A coloured disc is wanted to hide the nut and ribs of a mower's drive wheel. It must go on by hand without tools, stay on over kerbs and keep its colour in the sun. z runs outward from the wheel's inner face.

- The wheel's rim ends at z 33.7. The tyre's lip round it has an inner radius of 81.4 mm and reaches z 36.
- The wheel's web lies between z 16 and 19.5. It has four windows at 90°, each 10.8 mm wide and 5 mm deep radially, with their outer edges 68.1 mm from the axis.
- Shaft and nut reach z 32.4.
- Midway between two windows a black bar, 18.3 mm wide, rises from the wheel and must show through. Its round end is centred 38 mm from the axis, and it runs out to the edge.

Two per machine, 40,000 a year.

Snap hooks suit a cover that goes on by hand, and the wheel's web offers a ledge for them. Four hooks catch behind the web, 18 mm below the disc, with barbs that overlap it by 0.7 mm. At about 2.2 mm thick they strain by 1.5 × 2.2 × 0.7 / 18², or 0.7%, as they pass, which ASA stands easily. The barbs are square, so for service the hooks have to be pushed in from behind the wheel; I accept that for a firmer hold.

The disc is ASA for its colour, moulded 2.2 mm thick in a polished cavity. It is domed by 2.5 mm, which stiffens it and leaves almost 4 mm over the shaft's end. Its 81 mm radius keeps 0.4 mm from the tyre. An 18.8 mm slot lets the bar through. From each hook a flat runs out to the edge, so that a slide in the mould can free the barb.

The part in build123d (millimetres):

```python
"""Wheel cover. Stands as on the wheel, whose inner face is z = 0. Four hooks snap behind the wheel's web."""

from math import radians, tan
from build123d import *

WHEEL_W = 36
DRAFT = 0.6
CAP_R, CAP_T, CAP_DOME, CAP_GAP = 81, 2.2, 2.5, 0.4  # the red wheel cover
BAR_W, BAR_FROM = 18, 38  # the black bar, and the centre of its round end
HOOKS, HOOK_R, HOOK_W, HOOK_T, BARB = 4, 68, 10, 1.8, 0.7
HUB_L = 19.5
WEB_T = 3.5


def rib(a, b, root, tip_a, tip_b=None, t=2.0, draft=DRAFT):
    """A drafted rib between two places in plan, t thick at its root; its tip may slope."""
    a, b, slope = Vector(*a, 0), Vector(*b, 0), tan(radians(draft))
    way = (b - a).normalized()
    across = Vector(-way.Y, way.X, 0)

    def corners(za, zb):
        da, db = abs(za - root) * slope, abs(zb - root) * slope
        ends = [(a + way * da + Vector(0, 0, za), t / 2 - da), (b - way * db + Vector(0, 0, zb), t / 2 - db)]
        return Wire.make_polygon([p + across * w for p, w in ends] + [p - across * w for p, w in ends[::-1]])

    return Solid.make_loft([corners(root, root), corners(tip_a, tip_a if tip_b is None else tip_b)], ruled=True)


def cap_dome(drop=0.0, r=CAP_R):
    """All under the wheel cover's dome, lowered by drop; z = 0 is the wheel's inner face."""
    with BuildPart() as dome:
        with BuildSketch(Plane.XZ):
            with BuildLine():
                crown, edge = (0, WHEEL_W + CAP_DOME - drop), (r, WHEEL_W + CAP_DOME * (1 - (r / CAP_R) ** 2) - drop)
                Polyline(crown, (0, 0), (r, 0), edge)
                TangentArc(crown, edge, tangent=(1, 0))
            make_face()
        revolve(axis=Axis.Z)
    return dome.part.rotate(Axis.Z, 180)


catch, root = HUB_L - WEB_T - 0.1, WHEEL_W - 0.8
seat = WHEEL_W - CAP_T  # a flat from each hook to the edge lets the mould's slide out
hook = [(HOOK_R - HOOK_T - 0.6, root), (CAP_R - 2, root), (CAP_R - 2, seat), (HOOK_R - 0.2, seat), (HOOK_R - 0.1, catch), (HOOK_R + BARB + 0.1, catch), (HOOK_R + BARB + 0.1, catch - 0.6), (HOOK_R - 0.6, catch - 3.5), (HOOK_R - HOOK_T, catch - 3.5)]
with BuildPart() as cap:
    add(cap_dome())
    add(cap_dome(CAP_T, CAP_R + 1), mode=Mode.SUBTRACT)
    with BuildSketch():
        with PolarLocations(BAR_FROM + 40, 1, 180 / HOOKS):
            SlotCenterToCenter(80, BAR_W + 2 * CAP_GAP)
    extrude(amount=WHEEL_W + 5, mode=Mode.SUBTRACT)
    with PolarLocations(0, HOOKS):
        add(Solid.extrude(Face(Wire.make_polygon([(r, -HOOK_W, z) for r, z in hook])), (0, 2 * HOOK_W, 0)) & rib((HOOK_R - 5, 0), (CAP_R, 0), WHEEL_W, 10, t=HOOK_W))

result = cap.part
```
